This leg joins a landing skid to the frame of a 510 kg drone. The same piece, turned half round, serves the diagonally opposite corner.

Datum: the ground under the aircraft's middle; x across, y toward the nose, z up, in mm.

- Foot: on the axis of a 45 mm skid tube that runs along y, at (-705, 810, 27).
- Head: under the middle of a rail 60 wide that also runs along y, at (-330, 580, 815). The rail's underside is level.
- A 35 mm cross brace meets the leg at z = 400, and a 20 mm knee strut 90 mm lower along the leg.
- All neighbours are titanium grade 2 and are welded, with purge gas inside the tubes.
- Landing at 2 g brings 2.5 kN up through the foot. The skid ties the feet together along y; across, they are free to spread.
- Yearly need: 80.

The two end points are 902 mm apart, and the leg leans both inward and toward the middle. A round tube suits that, since it has no weak direction and can be notched at any angle.

The foot is free to spread across, so the leg bends up to the knee strut, 337 mm along it and 140 mm further in. That makes 2.5 kN × 0.14 m = 350 N m. A 40 × 2 tube has a section modulus of 2.16 cm³, so it sees 162 MPa, plus about 9 from compression. Titanium grade 2 yields at 275 and matches its neighbours for welding.

The tube is sawn from stock. A 45 mm hole cutter notches the foot to the skid. The head is cut on a compound mitre that lies flat under the rail; its oval is 46 mm long and stays within the rail's 60 mm. A 4 mm vent 200 mm up lets the purge gas through. It is in the inner wall and faces 25° downward; in the outer wall it would face as far upward, and rain would run in until about 0.2 L stood in the foot, where it can freeze. A landing stretches the inner wall, but at the vent 2.5 kN × 0.083 m = 208 N m makes only 96 MPa, less 9 from compression. The hole's edge about triples the remaining 87 to 261, still under yield.

The part in build123d (millimetres):

```python
"""Left-hand leg. It lies along x, with the origin where its axis meets the skid's, y toward the tail and z inward and down; leg_place(-1, 1) sets it in the aircraft."""

import math
from build123d import *

RAIL = (60, 40, 1.5)
RAIL_X = 330
SPLIT_Z = 855
RAIL_FOOT = SPLIT_Z - RAIL[1]
VENT_D = 4
NOTCH_REACH = 55
SKID = (45, 2)
LEG = (40, 2)
SHOE_D = 54
SKID_X = 705
SKID_Z = SHOE_D / 2
LEG_FOOT, LEG_HEAD = Vector(SKID_X, 810, SKID_Z), Vector(RAIL_X, 580, RAIL_FOOT)
LEG_WAY = (LEG_HEAD - LEG_FOOT).normalized()
DOWN = (Align.CENTER, Align.CENTER, Align.MAX)
X = Vector(1, 0, 0)
Y = Vector(0, 1, 0)
Z = Vector(0, 0, 1)


def facing(at, way):
    """A place whose z points along way: out of the face that a hole or screw enters."""
    return Plane(Vector(at), z_dir=Vector(way)).location


def lying(start, way, side):
    """A place whose x runs along way, with its y toward side."""
    return Plane(Vector(start), x_dir=Vector(way), z_dir=Vector(way).cross(Vector(side))).location


def polar(r, bearing, z=0):
    return Vector(r * math.cos(math.radians(bearing)), r * math.sin(math.radians(bearing)), z)


def drill(places, d, depth):
    with Locations(*places):
        Cylinder(d / 2, depth, align=DOWN, mode=Mode.SUBTRACT)


def notch(mate_d, angle, at=0):
    """A hole cutter's way across a mitred end, along the axis of the tube that it meets: place and diameter."""
    return facing(X * at + polar(NOTCH_REACH, angle), polar(1, angle)), mate_d


def coped_tube(tube, start, end, vent, notches=()):
    """A tube along x between two ends: each a cope, or the two points of a mitre. The vent lets the purge gas through."""
    xs = [p[0] for p in start + end]
    with BuildPart() as part:
        with BuildSketch(Plane.YZ.offset(min(xs) - 1)):
            Circle(tube[0] / 2)
            Circle(tube[0] / 2 - tube[1], mode=Mode.SUBTRACT)
        extrude(amount=max(xs) - min(xs) + 2)
        with BuildSketch():
            with BuildLine():
                for points in (start, end):
                    Spline(*points) if len(points) > 2 else Line(*points)
                Line(start[0], end[0])
                Line(start[-1], end[-1])
            make_face()
        extrude(amount=tube[0], both=True, mode=Mode.INTERSECT)
        drill([facing((vent, 0, tube[0] / 2), Z)], VENT_D, 2 * tube[1])  # in the wall that faces inward and down, away from the rain
        for place, d in notches:
            drill([place], d, 2 * NOTCH_REACH)
    return part.part


def mitre(tube, at, angle=90):
    r = tube[0] / 2 + 1
    return [(at + y / math.tan(math.radians(angle)), y) for y in (-r, r)]


LEG_L, LEG_ANGLE = (LEG_HEAD - LEG_FOOT).length, math.degrees(math.acos(-LEG_WAY.Y))
LEG_ENDS, LEG_NOTCHES = (mitre(LEG, 0, LEG_ANGLE), mitre(LEG, LEG_L + LEG[0])), [notch(SKID[0], LEG_ANGLE)]
VENT_X = 200


def leg_place(sx, sy):
    return lying((sx * LEG_FOOT.X, sy * LEG_FOOT.Y, SKID_Z), (sx * LEG_WAY.X, sy * LEG_WAY.Y, LEG_WAY.Z), -sy * Y)


def leg_head(hand):
    """The rail's underside, seen from a leg."""
    return Plane(leg_place(hand, 1).inverse() * Pos(hand * LEG_HEAD.X, LEG_HEAD.Y, LEG_HEAD.Z))


hand = -1

with BuildPart() as part:
    add(coped_tube(LEG, *LEG_ENDS, VENT_X, LEG_NOTCHES))
    split(bisect_by=leg_head(hand), keep=Keep.BOTTOM)

result = part.part
```
